Design the housing that turns on a handling robot's elbow and carries its forearm and four motors. Origin: elbow axis; x forward, y left, z up.

- Elbow reducer: face y −42, spigot 234, 12 M12 on 258. Its motor: face y 32, pilot 114.3, four M12 on 200.
- Forearm barrel: axis y 0, z 235, face x 228, spigot 140, 12 M10 on 182.
- Three motors behind x 80: pilot 95, four M8 on 130, at (y, z) 38, 317; 73, 201; −75, 242. Their 63 mm pinions drive greased gears on the barrel's axis, up to 123 across, x 104 to 149. A 37 mm bearing floats at x 93 to 100, with a wave washer in the 1.5 mm behind it.
- Stop buffers, 40 across, arrive at y −20: from below at x 170, z 7; from behind at x −116, z 116.
- Harness brackets: M6, at y −124 and z 374.

Peaks: 3,920 N m about the elbow; roughly 2,700 sideways, reversing every cycle. 600 yearly.

Its weight hangs on the elbow and shoulder drives, so this is aluminium: A356, sand-cast with cores for the two grease rooms, hardened to T6 and milled from five sides.

The shape is a ring round the elbow reducer, a round gear case above it, and a neck between. The gear case is 242 across with 17 mm walls, thinner outside the pinions' pockets. Its rear wall, 22 thick, takes the three motors and the bearing, which keeps the gear centres true.

The pocket at y −75 leaves 9 mm of wall, but the one at y 73 alone would leave only 3. That is too thin for a sand casting, whose core may shift by 1 mm. So the case has a pad outside this pocket, 6 mm high and 60 wide about z 185, from the rear wall to x 170. It brings the wall to 9 mm.

The neck decides the strength, because the sideways load reverses in every cycle. It is 68 deep and flows into the gear case with 25 mm radii at front and rear and 12 mm along the sides. The alternating stress there is estimated at 53 MPa against a fatigue limit near 60; that must be tested.

The ring's outline ends in two flat faces, which meet the stop buffers. The brackets get raised pads, so only those are milled.

The mastering hole in the ring's back is 7 deep, which leaves 1.8 mm to a reducer screw's hole. At 9 deep it would leave only 0.3 mm.

The model, in build123d:

```python
"""Elbow housing."""

import math
from collections import namedtuple
from functools import cache
from build123d import *

OFFSET = 235                # J3 to the forearm's axis
STOCK = 3                   # on the machined faces of castings
DRAFT = 1.2                 # degrees, on cast walls
LEAD = 0.5                  # lead-in chamfer
RAMP = 20                   # degrees, on the lead-in for the elbow reducer's O-ring
FIT = 0.02                  # play of a spigot in its H7 seat
PRESS = 0.01                # play of the floating bearing's outer ring in its seat
PITCH = {3: 0.5, 4: 0.7, 5: 0.8, 6: 1, 8: 1.25, 10: 1.5, 12: 1.75, 14: 2, 16: 2, 20: 2.5}
CLEAR = {3: 3.4, 4: 4.5, 5: 5.5, 6: 6.6, 8: 9, 10: 11, 12: 13.5, 14: 15.5, 16: 17.5, 20: 22}
CUT = Mode.SUBTRACT


def polar(radius, angle, at=(0, 0)):
    return (at[0] + radius * math.cos(math.radians(angle)), at[1] + radius * math.sin(math.radians(angle)))


def ring(circle, angles, at=(0, 0)):
    return [polar(circle / 2, a, at) for a in angles]


def plane(side, level, at=(0, 0)):
    """The face that looks toward side, at that coordinate. at: (y, z), (x, z) or (x, y)."""
    k = "XYZ".index(side[1])
    origin, normal = list(at), [0, 0, 0]
    origin[k:k] = [level]
    normal[k] = int(side[0] + "1")
    return Plane(tuple(origin), x_dir=(0, 1, 0) if k == 0 else (1, 0, 0), z_dir=tuple(normal))


def outline(corners, on=Plane.XY):
    """A face through corners (u, v) or (u, v, radius)."""
    if sum(a[0] * b[1] - a[1] * b[0] for a, b in zip(corners, [*corners[1:], corners[0]])) < 0:
        corners = corners[::-1]
    face = Face(Wire.make_polygon([c[:2] for c in corners]))
    for u, v, radius in (c for c in corners if len(c) == 3 and c[2]):
        face = face.fillet_2d(radius, [face.vertices().sort_by_distance((u, v, 0))[0]])
    return on * face


def rect(u0, u1, v0, v1, radius=0):
    return [(u0, v0, radius), (u1, v0, radius), (u1, v1, radius), (u0, v1, radius)]


def section(axis, level, corners):
    return outline(corners, plane({"X": "+X", "Y": "-Y", "Z": "+Z"}[axis], level))


def prism(axis, start, end, corners):
    return Solid.extrude(section(axis, start, corners), plane("+" + axis, 0).z_dir * (end - start))


def drafted(corners, *reaches):
    """A cast block: its section on the parting y = 0, and how far it reaches to each side."""
    face = section("Y", 0, corners)
    return [Solid.extrude_taper(face if y < 0 else -face, (0, y, 0), DRAFT) for y in reaches]


def lozenge(axis, low, high, reach):
    """A cast wall that stands across the parting and grows thinner away from it."""
    less = reach * math.tan(math.radians(DRAFT))
    return prism(axis, -1500, 1500, [(low, 0), (low + less, reach), (high - less, reach), (high, 0), (high - less, -reach), (low + less, -reach)])


def spun(axis, corners, at=(0, 0)):
    """A body of revolution through corners (radius, level) or (radius, level, fillet)."""
    return plane("+" + axis, 0, at) * Solid.revolve(outline(corners, Plane.XZ), 360, Axis.Z)


def flare(length):
    return length * math.tan(math.radians(RAMP))


def groove(inner, outer, start, end):
    return spun("Z", rect(inner / 2, outer / 2, start, end))


Seat = namedtuple("Seat", "name side level d depth cored at fit over ramp", defaults=(0, 0, (0, 0), False, STOCK, 0))
Flat = namedtuple("Flat", "name side level u0 u1 v0 v1 over corner", defaults=(STOCK, 9))
Gland = namedtuple("Gland", "name side level d width depth at")
Holes = namedtuple("Holes", "name side level spots d depth thread pitch sunk ream over", defaults=(0, 0, None, False, 0))


def tapped(name, side, level, spots, size, thread, depth=None, pitch=None, sunk=None):
    pitch = pitch or PITCH[size]
    return Holes(name, side, level, spots, size, depth or thread + 2 * pitch, thread, pitch, sunk)


def drilled(name, side, level, spots, size, depth, sunk=None, over=0):
    """Clearance holes. sunk: a counterbore (diameter, depth)."""
    return Holes(name, side, level, spots, CLEAR[size], depth, sunk=sunk, over=over)


def grease_port(side, level, spots, depth, sunk=None):
    return tapped("grease port", side, level, spots, 10, 10 + (sunk[1] if sunk else 0), depth, 1, sunk)


def gauge_hole(side, level, at):
    """Each joint has a pair, side by side at home: a two-pin gauge finds the calibrated zero again"""
    return Holes("mastering hole", side, level, [at], 6, 9, ream=True, over=1)


def cutters(feature):
    """The room that a machined feature takes away."""
    f = feature
    if isinstance(f, Flat):
        return [prism(f.side[1], f.level, f.level + int(f.side[0] + "1") * (f.over + 1), rect(f.u0, f.u1, f.v0, f.v1, f.corner))]
    if isinstance(f, Gland):
        return [plane(f.side, f.level, f.at) * groove(f.d - f.width, f.d + f.width, -f.depth, 1)]
    if isinstance(f, Seat):
        r, top = f.d / 2, f.over + 1
        lead, rim = (f.ramp, r + flare(f.ramp)) if f.ramp else (LEAD, r + LEAD)
        mouth = [(r, -lead), (rim, 0), (rim, 0.2), (0, 0.2)] if f.fit else [(r, top), (0, top)]
        return [plane(f.side, f.level, f.at) * spun("Z", [(0, -f.depth), (r, -f.depth), *mouth])]
    r, top = (f.d - f.pitch) / 2, f.over + 0.5
    corners = [(0, -f.depth - 0.6 * r), (r, -f.depth)]
    if f.thread:
        corners += [(r, -f.thread), (f.d / 2, -f.thread)]
    if f.sunk:
        corners += [(f.d / 2, -f.sunk[1]), (f.sunk[0] / 2, -f.sunk[1])]
    hole = spun("Z", [*corners, (corners[-1][0], top), (0, top)])
    return [plane(f.side, f.level, at) * hole for at in f.spots]


def machined(blank, features, slanted=()):
    """slanted: pairs of a frame and the features that stand in it."""
    with BuildPart() as piece:
        add(blank)
        for feature in features:
            add(cutters(feature), mode=CUT)
        for frame, group in slanted:
            add([frame * room for feature in group for room in cutters(feature)], mode=CUT)
    return piece.part


Reducer = namedtuple("Reducer", "bought ratio grams case carrier sleeve case_holes carrier_holes seals")
Seal = namedtuple("Seal", "part d level way cord")
SWING_SPOTS = ring(256, [*range(44, 111, 11), *range(206, 317, 11)])
SHOULDER_SPOTS = ring(200, [g + a for g in (90, 210, 330) for a in (-40, -24, -8, 8, 24, 40)])
ELBOW_GROUPS = (30, 150, 270)
ELBOW_SMALL = [g + a for g in ELBOW_GROUPS for a in (-30, -20, 0, 20, 30)]
ELBOW_LARGE = [g + a for g in ELBOW_GROUPS for a in (-11, 11)]
ELBOW_CIRCLES = (178, 144)
ROLL_SPOTS = ring(148, [g + a for g in range(45, 360, 90) for a in (-16.5, -5.5, 5.5, 16.5)])
ROLL_CARRIER_SPOTS = ring(94, [g + a for g in (60, 180, 300) for a in (-25, 0, 25)])
BEND_SPOTS = ring(90, [s * a for s in (1, -1) for a in range(50, 131, 20)])
FLANGE_SPOTS = ring(72, range(150, 391, 60))
FLANGE_DOWELS = ring(60, (0, 180))
REDUCERS = {
    "J1": Reducer("hollow cycloidal reducer 380 with main bearings, 69:1, 3100 N m", 69, (24000, 36000, 8000), (-28, [(320 - FIT, 0), (380, 30), (320, 80)]), (280, -26, 90), (156, -18, 102),
                  drilled("case", "+Z", 30, ring(350, range(0, 360, 20)), 12, 30), [tapped("output", "+Z", 90, SWING_SPOTS, 12, 24)],
                  [Seal("case", 320, -10, 0, 3), Seal("carrier", 232, 90, 1, 3)]),
    "J2": Reducer("cycloidal reducer RV-500N with main bearings, 193:1, 4900 N m", 193, (19000, 37400, 600), (-40, [(284 - FIT, 0), (325, 28), (282, 85)]), (240, -38, 95), (46, -62, 40),
                  drilled("case", "+Z", 28, ring(304, range(0, 360, 15)), 12, 28), [tapped("output", "+Z", 95, SHOULDER_SPOTS, 16, 28)],
                  [Seal("case", 284, -10, 0, 3), Seal("carrier", 169, 95, 1, 3)]),
    "J3": Reducer("cycloidal reducer RV-160E with main bearings, 145:1, 1570 N m", 145, (8000, 17500, 500), (-34, [(234 - FIT, 0), (280, 16), (232, 58)]), (204, -30, 70), (46, -66, 30),
                  drilled("case", "+Z", 16, ring(258, range(0, 360, 30)), 12, 16),
                  [tapped("output", "+Z", 70, ring(ELBOW_CIRCLES[0], ELBOW_SMALL), 8, 16), tapped("output", "+Z", 70, ring(ELBOW_CIRCLES[1], ELBOW_LARGE), 14, 24)],
                  [Seal("case", 234, -10, 0, 3), Seal("carrier", 118, 70, 1, 3)]),
    "J4": Reducer("cycloidal reducer RV-42N with main bearings and hollow input gear, 41:1, 412 N m", 41, (2700, 3600, 250), (-21, [(159, 0), (136 - FIT, 27)]), (118, -32, 30.5), (46, -26, 26),
                  tapped("case", "+Z", 0, ROLL_SPOTS, 6, 16), [drilled("carrier", "+Z", 30.5, ROLL_CARRIER_SPOTS, 10, 62.5, (17.5, 12.5))],
                  [Seal("case", 136, 18, 0, 2), Seal("carrier", 111, -32, -1, 2)]),
    "J5": Reducer("cycloidal reducer 182 with main bearings, 59:1, 410 N m", 59, (2400, 3000, 200), (-15, [(136 - FIT, 0), (182, 10), (136 - FIT, 24), (120, 27)]), (110, -23, 24), (34, -22, 26),
                  drilled("case", "+Z", 10, ring(160, range(0, 360, 36)), 8, 10), [drilled("carrier", "+Z", 24, BEND_SPOTS, 8, 47, (14, 8))],
                  [Seal("case", 136, 16, 0, 2), Seal("carrier", 104, -23, -1, 2)]),
    "J6": Reducer("cycloidal reducer 144 with main bearing, 41:1, 245 N m", 41, (1300, 1800, 120), (-8, [(110 - FIT, 0), (144, 10), (116, 26)]), (94, -7, 31), (28, -17, 20),
                  drilled("case", "+Z", 10, ring(130, [22.5 * k for k in range(1, 16)]), 6, 10),
                  [tapped("output", "+Z", 31, FLANGE_SPOTS, 8, 14), Holes("dowels", "+Z", 31, FLANGE_DOWELS, 6, 10, ream=True)],
                  [Seal("case", 117, 0, -1, 2), Seal("carrier", 44, 31, 1, 2)]),
}
Motor = namedtuple("Motor", "bought kg square corner flange pilot circle screw stator brake cap cap_d shaft key end_screw")
MAIN_MOTOR = Motor("AC servo motor 400 V 4.4 kW, 28 N m, 70 N m peak, 4500 rpm at most, with shaft seal, 24 V brake and absolute encoder", 24, 180, 174, 20, 114.3, 200, 12, 155, 45, 38, 104, (35, 8, 60), (10, 20.5), 8)
ELBOW_MOTOR = MAIN_MOTOR._replace(bought="AC servo motor 400 V 2.9 kW, 18.6 N m, 45 N m peak, 4500 rpm at most, with shaft seal, 24 V brake and absolute encoder", kg=18, stator=122)
WRIST_MOTOR = Motor("AC servo motor 400 V 1.3 kW, 6 N m, 15 N m peak, 5000 rpm at most, with shaft seal, 24 V brake and absolute encoder", 6.5, 110, 114, 12, 95, 130, 8, 100, 28, 43, 74, (19, 6, 34), (6, 12), 6)
DIAGONALS = (45, 135, 225, 315)
WRIST_MODULE, WRIST_PINION = 1.5, 40
WRIST_GEARS = {"Roll": 80, "Bend": 68, "Twist": 60}
WRIST_MOTORS_AT = {name: polar(WRIST_MODULE * (WRIST_PINION + WRIST_GEARS[name]) / 2, angle, (0, OFFSET)) for name, angle in (("Roll", 65), ("Bend", -25), ("Twist", 175))}


def motor_holes(motor, side, level, at=(0, 0)):
    return tapped("motor screws", side, level, ring(motor.circle, DIAGONALS, at), motor.screw, motor.screw + 7)


def shifted(spots, at):
    return [(u + at[0], v + at[1]) for u, v in spots]


HEAD_SEAT = -112
ELBOW_R, ELBOW_STEP, STOP_ROOT = 143, 4, 144  # the housing's ring, the step on it, and the angle at which its back leaves the ring
LINE = (0, OFFSET)  # the forearm's axis
ELBOW_SEAT, ELBOW_BACK, ELBOW_MOTOR_FACE = HEAD_SEAT + 70, 4, 32
MOTOR_FACE, GEAR_WALL, BARREL_FACE, GEAR_CASE_R = 80, 100, 228, 121
SIDE_PAD, TOP_PAD = -124, 374
MOTOR_PLATE = [(-132, 184, 14), (-132, 299, 14), (-70, 330, 30), (-20, TOP_PAD + 4, 10), (0, TOP_PAD + 5), (96, TOP_PAD + STOCK, 14), (131, 262, 30), (131, 145, 14), (0, 142), (-36, 143, 10), (-62, 172, 20)]
CASE_BACK = MOTOR_FACE - 2.5  # the gear case's back is a cone that runs into the motor plate
GEAR_CASE = [(0, CASE_BACK), (100, CASE_BACK, 15), (GEAR_CASE_R, 96, 20), (GEAR_CASE_R, 208, 20), (102, BARREL_FACE + STOCK), (60, BARREL_FACE + 2 * STOCK), (0, BARREL_FACE + 2 * STOCK)]
NECK_BLEND, NECK_SIDE = 25, 28
SIDE_BLEND, BLEND_SUNK, BLEND_REACH = 12, 0.5, 70  # the blends run out under the case's skin
ELBOW_NECK = [(100, -20), (179, 40, NECK_BLEND), (183.5, 101, NECK_BLEND), (214, 120, NECK_BLEND), (222, 150, 6), (80, 160, 6), (76, 114, NECK_BLEND), (0, 114)]
NECK_HEEL = [(0, 154), (73, 160, NECK_BLEND), (79, 200), (120, 120), (0, 120)]
LEG_SPOTS = [(x, OFFSET + z) for x in (148, 180) for z in (-52, 52)]
USER_SPOTS = [(172, 45), (172, 80)]
LEAD_BRACKET_AT = (150, 50)
LEAD_SPOTS = [(u, v) for u in (10, 38) for v in (-14, 14)]  # from there, toward the motors
BARREL_SPOTS = ring(182, range(15, 360, 30))
BARREL_SEAL = Seal("housing", 157, BARREL_FACE, 1, 3)
WAVE_ROOM = 1.5
ELBOW_PORTS = [grease_port("-Y", SIDE_PAD, [(150, 315)], 80, (15, 4)), grease_port("+Z", TOP_PAD, [(125, 15)], 40), grease_port("+Y", ELBOW_MOTOR_FACE, [polar(104, 270)], 41)]
ELBOW_CUTS = [
    Seat("J3 reducer face", "-Y", ELBOW_SEAT, 290, cored=226),
    Seat("J3 reducer seat", "-Y", ELBOW_SEAT, 234, 35, 222, fit=True, ramp=3),
    Flat("bracket pads", "-Y", SIDE_PAD, 118, 204, 160, 340),
    Seat("J3 motor face", "+Y", ELBOW_MOTOR_FACE, 246, cored=106),
    Seat("J3 motor pilot", "+Y", ELBOW_MOTOR_FACE, MAIN_MOTOR.pilot, 38, 106, fit=True),
    Seat("barrel face", "+X", BARREL_FACE, 216, cored=132, at=LINE, over=2 * STOCK),
    Seat("barrel seat", "+X", BARREL_FACE, 140, 28, 132, LINE, True),
    Gland("O-ring groove", "+X", BARREL_FACE, BARREL_SEAL.d, 4, 0.8 * BARREL_SEAL.cord, LINE),
    Seat("bearing boss", "+X", GEAR_WALL, 54, at=LINE),
    Seat("bearing seat", "+X", GEAR_WALL, 37 + PRESS, 7 + WAVE_ROOM, 0, LINE, True),
    Seat("bearing relief", "+X", GEAR_WALL - 7 - WAVE_ROOM, 28, 1.5, at=LINE, over=0),
    *[Flat("wrist motor face", "-X", MOTOR_FACE, y - 58, y + 58, z - 58, z + 58, 2 * STOCK, 5) for y, z in WRIST_MOTORS_AT.values()],
    *[Seat("wrist motor pilot", "-X", MOTOR_FACE, WRIST_MOTOR.pilot, 8, 92, at, True) for at in WRIST_MOTORS_AT.values()],
    Flat("top pads", "+Z", TOP_PAD, 66, 220, -75, 110, 2 * STOCK),
    Flat("gap between the lugs", "+Z", TOP_PAD - 16, 186, 222, -20, 20, 16),
    tapped("J3 reducer screws", "-Y", ELBOW_SEAT, REDUCERS["J3"].case_holes.spots, 12, 27),
    tapped("bracket screws", "-Y", SIDE_PAD, LEG_SPOTS + [(132, 315), (174, 311)], 6, 20),
    motor_holes(ELBOW_MOTOR, "+Y", ELBOW_MOTOR_FACE)._replace(thread=28, depth=31),
    tapped("barrel screws", "+X", BARREL_FACE, shifted(BARREL_SPOTS, LINE), 10, 23),
    *[motor_holes(WRIST_MOTOR, "-X", MOTOR_FACE, at)._replace(depth=17) for at in WRIST_MOTORS_AT.values()],
    tapped("socket bracket screws", "+Z", TOP_PAD, USER_SPOTS, 6, 13),
    tapped("lead bracket screws", "+Z", TOP_PAD, shifted([(-u, v) for u, v in LEAD_SPOTS], LEAD_BRACKET_AT), 6, 11),
    tapped("equipment holes", "+Z", TOP_PAD, [(199, -42), (199, 42)], 8, 14),
    gauge_hole("-X", 0.1 - ELBOW_R, (-8, 0))._replace(depth=7),  # it ends short of a reducer screw's hole
    *ELBOW_PORTS,
]


def gear_case():
    return spun("X", GEAR_CASE, LINE).rotate(Axis((0, 0, OFFSET), (1, 0, 0)), -90)


def elbow_neck():
    with BuildPart() as neck:
        add(prism("Y", ELBOW_SEAT + 2, NECK_SIDE, rect(-10, 300, -30, OFFSET)))
        add(gear_case().offset_3d([], -BLEND_SUNK))
        fillet([e for e in neck.edges(Select.NEW) if (e @ 0.5).Z < OFFSET - 1], SIDE_BLEND)
        add(Part() + [*drafted(ELBOW_NECK, -BLEND_REACH, BLEND_REACH), *drafted(NECK_HEEL, -BLEND_REACH, ELBOW_BACK)], mode=Mode.INTERSECT)
    return neck.part


@cache
def elbow_skin():
    with BuildPart() as skin:
        with BuildSketch(Plane.XZ):  # the J3 ring with its two stop faces
            with BuildLine():
                rim = CenterArc((0, 0), ELBOW_R, STOP_ROOT, 219)
                FilletPolyline(rim @ 1, (182, (rim @ 1).Y), (182, 158), (-70, 158), ((rim @ 0).X, 134), rim @ 0, radius=6)
            make_face()
        extrude(amount=-ELBOW_SEAT - 2, both=True, taper=DRAFT)
        split(bisect_by=plane("-Y", ELBOW_BACK))
        fillet(skin.edges().group_by(Axis.Y)[0] + skin.edges().group_by(Axis.Y)[-1], 2)
        add(spun("Y", [(0, ELBOW_SEAT - STOCK), (140, ELBOW_SEAT - STOCK), (140.5, -20), (124, -10), (118, ELBOW_MOTOR_FACE + STOCK), (0, ELBOW_MOTOR_FACE + STOCK)]))
        add(gear_case())
        add(prism("X", 60, 120, MOTOR_PLATE) & lozenge("Z", MOTOR_FACE - 5, 108, 140))
        add(spun("X", rect(0, GEAR_CASE_R + 6, 90, 180), LINE) & drafted(rect(95, 172, 153, 217, 9), 130)[0])  # pad outside the pinion's pocket at y 73
        add(drafted(rect(100, 192, 290, TOP_PAD + 4, 3), -8, 92))
        add(drafted(rect(189, 209, 320, TOP_PAD + 3.5, 3), -60, 60))
        add(drafted([polar(r, a) for r, a in ((135, 143), (ELBOW_R + ELBOW_STEP, 143), (ELBOW_R + ELBOW_STEP, 150), (135, 156))], ELBOW_SEAT + 4, ELBOW_BACK - 2))  # step beside the stop face
        for x0, z0, z1 in ((133, 166, 200), (119, 270, 331)):
            add(drafted(rect(x0, 195, z0, z1, 9), SIDE_PAD - STOCK))
        add(elbow_neck())
    return skin.part


@cache
def elbow_rooms():
    """The gear room and the J3 reducer's room"""
    with BuildPart() as room:
        add(spun("X", [(0, GEAR_WALL + STOCK), (23, GEAR_WALL + STOCK), (25, GEAR_WALL + 2), (104, GEAR_WALL + 2, 14), (104, 188, 14), (67, 203), (67, BARREL_FACE + 2 * STOCK), (0, BARREL_FACE + 2 * STOCK)], LINE))
        add([spun("X", [(0, MOTOR_FACE - 2 * STOCK), (46, MOTOR_FACE - 2 * STOCK), (46, 90), (37, 100), (36, 164, 10), (0, 164)], at) for at in WRIST_MOTORS_AT.values()])
        add(spun("Y", [(0, ELBOW_SEAT - STOCK), (114, ELBOW_SEAT - STOCK), (114, -5, 2), (54, -5), (54, ELBOW_MOTOR_FACE + STOCK), (0, ELBOW_MOTOR_FACE + STOCK)]))
    return room.part


@cache
def make_elbow_housing():
    return machined(elbow_skin() - elbow_rooms(), ELBOW_CUTS)


result = make_elbow_housing()
```
